- Bright ring that hides the cartridge nut on top of a mixer tap, under the lever.
- Datum: the column's top face, 40 mm square, and the cartridge's axis.
- The nut offers an M28 × 1 male thread up to 3 mm, then a hexagon 26.4 mm over its corners up to 6.5 mm.
- A square stem, 8 mm wide, rises through the middle. It tilts 25 degrees about a pivot 1 mm up and swings 45 degrees each way.
- The lever's hollow underside is 35 mm square round the ring. At full lift, a boss inside it dips to 8.2 mm.
- No load except hand tightening.
- Splashes, soap and limescale; its foot always shows under the lever, and its top when the lever is lifted.
- One per tap, 3,000 a year.

The height is squeezed from both sides: the nut ends at 6.5 mm and the lever's boss comes down to 8.2 mm. At 7.5 mm tall, the ring covers the nut and clears the boss by 0.7 mm.

Brass bar, turned, polished and chromed, gives a round, bright part with its thread cut in the same machine. The outside is 32 mm, which leaves 1.5 mm to the lever's hollow and 2 mm of wall outside the thread.

The internal M28 × 1 thread is 5 mm long although the nut offers only 3 mm. The ring therefore seats on the column before the thread runs out, and no gap shows. Above it a 27 mm bore clears the hexagon.

A lip 0.8 mm thick closes the top down to a 22 mm hole and covers the hexagon. The tilted stem reaches 8.5 mm from the axis there, so it clears by 2.5 mm. The top edge has a 1.5 mm chamfer.

CAD program (CadQuery, mm):

```python
"""Shroud. Screws on to the cartridge nut's upper threads, down to the body."""

import cadquery as cq

NUT_THREAD = 28
NUT_PITCH = 1
SHROUD_D, SHROUD_H, SHROUD_CHAMFER = 32, 7.5, 1.5
SHROUD_HOLE, SHROUD_LIP, SHROUD_THREAD = 22, 0.8, 5


def round_bar(d, length):
    """A round bar that stands on the base plane."""
    return cq.Workplane("XY").circle(d / 2).extrude(length)


shroud = (
    round_bar(SHROUD_D, SHROUD_H)
    .faces(">Z")
    .edges()
    .chamfer(SHROUD_CHAMFER)
    .cut(round_bar(SHROUD_HOLE, SHROUD_H))
    .cut(round_bar(NUT_THREAD - NUT_PITCH, SHROUD_H - SHROUD_LIP))
    .cut(round_bar(NUT_THREAD, SHROUD_THREAD))
)

result = shroud
```
